Motor and propeller shaft of a small geared rotor drive must keep their distance to a few hundredths of a millimetre, and this part holds them. Take the rotor axis and the plane of the three mounting posts as datum: the posts stand 30.4 mm inboard, and 5.4 mm outboard at 16.6 mm to each side, for 2 mm screws. The motor, 20.1 × 15.1 × 25 mm with a vented nose, sits 16 mm inboard with its nose 1.8 mm behind the plane; it has a 6 mm boss, two M2 holes 6.2 mm inboard and outboard of its axis and, toward its flats, two 2.4 mm vents 5.6 mm to each side. Two 3 × 6 × 2 mm ball bearings carry the shaft, their outer faces on the plane and 18 mm behind it, where a 10.2 mm hole in the housing leaves room. The propeller pulls forward with 2.6 N and 0.045 N·m, and the motor runs hot. 400,000 a year.

One moulding holds both axes, so neither screws nor housing can shift the 16 mm centres. It is polycarbonate, which stays stiff beside a hot motor where ABS would soften.

The motor's boss locates in a 6.05 mm seat with a lead-in; its screws pass through 2.2 mm holes and only clamp. The bearings press into 5.96 mm seats at the two ends of a tube. Their centres are 16 mm apart, and the rear one pushes the propeller's pull onto a shoulder. Each seat is formed on a pin of its own mould half.

A 1.8 mm plate with arms reaches the three posts, and gussets tie the tube to the two outboard arms. A 6 mm deep cup stiffens the plate round the motor; it stands 0.2 mm clear of the can, so boss and screws alone hold the motor, and the cup only catches it in a hard knock. It is cut away along the can's flats, and slots lie over the nose vents, so that cooling air gets through.

The model, in CadQuery:

```python
"""Drive carrier. The rotor axis is x = y = 0 and the posts' plane is z = 44; +x points outboard and +z to the rear."""

import math
import cadquery as cq

SEAM = 53  # z where the housing's two shells meet; the gussets stay below it
DRAFT = 0.6
MODULE = 0.4
GEAR_TEETH = 68
PINION_TEETH = 12
CENTRES = MODULE * (GEAR_TEETH + PINION_TEETH) / 2
MOTOR = (20.1, 15.1, 25)
MOTOR_BOSS_D = 6
MOTOR_SCREW = 6.2
MOTOR_SEAT, MOTOR_LEAD_IN = MOTOR_BOSS_D + 0.05, 0.3  # the motor's boss sets the mesh, not its screws
MOTOR_VENT_V = 5.6
CARRIER_Z, CARRIER_T, CARRIER_END, CUP_DEPTH, TUBE_D = 44, 1.8, 62, 6, 8.6
MOTOR_Z = CARRIER_Z + CARRIER_T
CARRIER_SCREWS = [(5.4, 16.6), (5.4, -16.6), (-30.4, 0)]  # from the rotor axis
BEARING_D, BEARING_W, BEARING_SEAT = 6, 2, 5.96  # MR63


def lean(height, draft=DRAFT):
    return abs(height) * math.tan(math.radians(draft))


def block(xs, ys, z0, z1, draft=DRAFT):
    """A rib or box that spans xs and ys at z0 and thins toward z1."""
    (x0, x1), (y0, y1), e = xs, ys, lean(z1 - z0, draft)
    return (
        cq.Workplane("XY", origin=((x0 + x1) / 2, (y0 + y1) / 2, z0))
        .rect(x1 - x0, y1 - y0)
        .workplane(offset=z1 - z0)
        .rect(x1 - x0 - 2 * e, y1 - y0 - 2 * e)
        .loft(ruled=True)
    )


def turned(*points):
    """A solid of revolution about z through (radius, z) points."""
    return cq.Workplane("XZ").polyline(points).close().revolve(360, (0, 0, 0), (0, 1, 0))


def slot(a, b, width, z0, z1):
    """A round-ended slot from a to b."""
    dx, dy = b[0] - a[0], b[1] - a[1]
    return (
        cq.Workplane("XY", origin=((a[0] + b[0]) / 2, (a[1] + b[1]) / 2, z0))
        .slot2D(math.hypot(dx, dy) + width, width, math.degrees(math.atan2(dy, dx)))
        .extrude(z1 - z0)
    )


def motor_section(grow=0.0):
    r, h = MOTOR[0] / 2 + grow, MOTOR[1] / 2 + grow
    x = math.sqrt(r**2 - h**2)
    return (
        cq.Sketch()
        .segment((-x, -h), (x, -h))
        .arc((x, -h), (r, 0), (x, h))
        .segment((x, h), (-x, h))
        .arc((-x, h), (-r, 0), (-x, -h))
        .assemble()
    )


motor, seat = -CENTRES, CARRIER_END - BEARING_W

# motor cup, rotor tube and the rib between them
carrier = (
    cq.Workplane("XY", origin=(motor, 0, CARRIER_Z))
    .placeSketch(motor_section(1.5))
    .extrude(CARRIER_T + CUP_DEPTH, taper=DRAFT)
)
tube_r = (TUBE_D + 0.4) / 2
carrier = carrier.union(
    turned(
        (0, CARRIER_Z),
        (tube_r, CARRIER_Z),
        (tube_r - lean(CARRIER_END - CARRIER_Z), CARRIER_END),
        (0, CARRIER_END),
    )
)
carrier = carrier.union(block((-5.5, -2.5), (-3.3, 3.3), CARRIER_Z, MOTOR_Z + CUP_DEPTH))

# arms to the screws, with gussets against the tube
gusset = block((3.6, 14), (-0.65, 0.65), MOTOR_Z, SEAM).intersect(
    cq.Workplane("XZ")
    .polyline([
        (3, MOTOR_Z - 1),
        (15, MOTOR_Z - 1),
        (15, MOTOR_Z + 0.5 - 1 / 1.8),
        (3, MOTOR_Z + 0.5 + 11 / 1.8),
    ])
    .close()
    .extrude(2, both=True)
)
for u, v in CARRIER_SCREWS:
    carrier = carrier.union(slot((0, 0) if v else (motor, 0), (u, v), 6, CARRIER_Z, MOTOR_Z))
    if v:
        carrier = carrier.union(slot((motor + 6, math.copysign(6.5, v)), (u, v), 3, CARRIER_Z, MOTOR_Z))
        carrier = carrier.union(gusset.rotate((0, 0, 0), (0, 0, 1), math.degrees(math.atan2(v, u))))

# motor pocket
pocket_h = CUP_DEPTH + 1
carrier = carrier.cut(
    cq.Workplane("XY", origin=(motor, 0, MOTOR_Z))
    .placeSketch(
        motor_section(0.2),
        motor_section(0.2 + lean(pocket_h)).moved(cq.Location(cq.Vector(0, 0, pocket_h))),
    )
    .loft(ruled=True)
)
carrier = carrier.cut(
    block((motor - 4.5, motor + 3.5), (-11, 11), MOTOR_Z + 1.5, MOTOR_Z + CUP_DEPTH + 1, -3)
)  # the can's flats lie open to the air

# seats for MR63, with lead-ins, and the bore between them
seat_r, mouth_r, core_r = BEARING_SEAT / 2, BEARING_D / 2 + 0.3, 5.3 / 2
lead_in = mouth_r - seat_r
carrier = carrier.cut(
    turned(
        (0, CARRIER_Z),
        (mouth_r, CARRIER_Z),
        (seat_r, CARRIER_Z + lead_in),
        (seat_r, CARRIER_Z + BEARING_W),
        (core_r - lean(seat - CARRIER_Z - BEARING_W), CARRIER_Z + BEARING_W),
        (core_r, seat),
        (seat_r, seat),
        (seat_r, CARRIER_END - lead_in),
        (mouth_r, CARRIER_END),
        (0, CARRIER_END),
    )
)

# seat for the motor's boss
boss_r = MOTOR_SEAT / 2
carrier = carrier.cut(
    turned(
        (0, CARRIER_Z - 1),
        (boss_r, CARRIER_Z - 1),
        (boss_r, MOTOR_Z - MOTOR_LEAD_IN),
        (boss_r + MOTOR_LEAD_IN, MOTOR_Z),
        (boss_r + MOTOR_LEAD_IN, MOTOR_Z + 0.5),
        (0, MOTOR_Z + 0.5),
    ).translate((motor, 0, 0))
)

# vents and screw holes through the plate
below = cq.Workplane("XY", origin=(0, 0, CARRIER_Z - 1))
through = CARRIER_T + 1.5
carrier = (
    carrier.cut(
        below.pushPoints([(motor, MOTOR_VENT_V), (motor, -MOTOR_VENT_V)]).slot2D(4 + 2.4, 2.4).extrude(through)
    )
    .cut(
        below.pushPoints([(motor - MOTOR_SCREW, 0), (motor + MOTOR_SCREW, 0)]).circle(2.2 / 2).extrude(through)
    )
    .cut(below.pushPoints(CARRIER_SCREWS).circle(2.3 / 2).extrude(through))
)

result = carrier
```
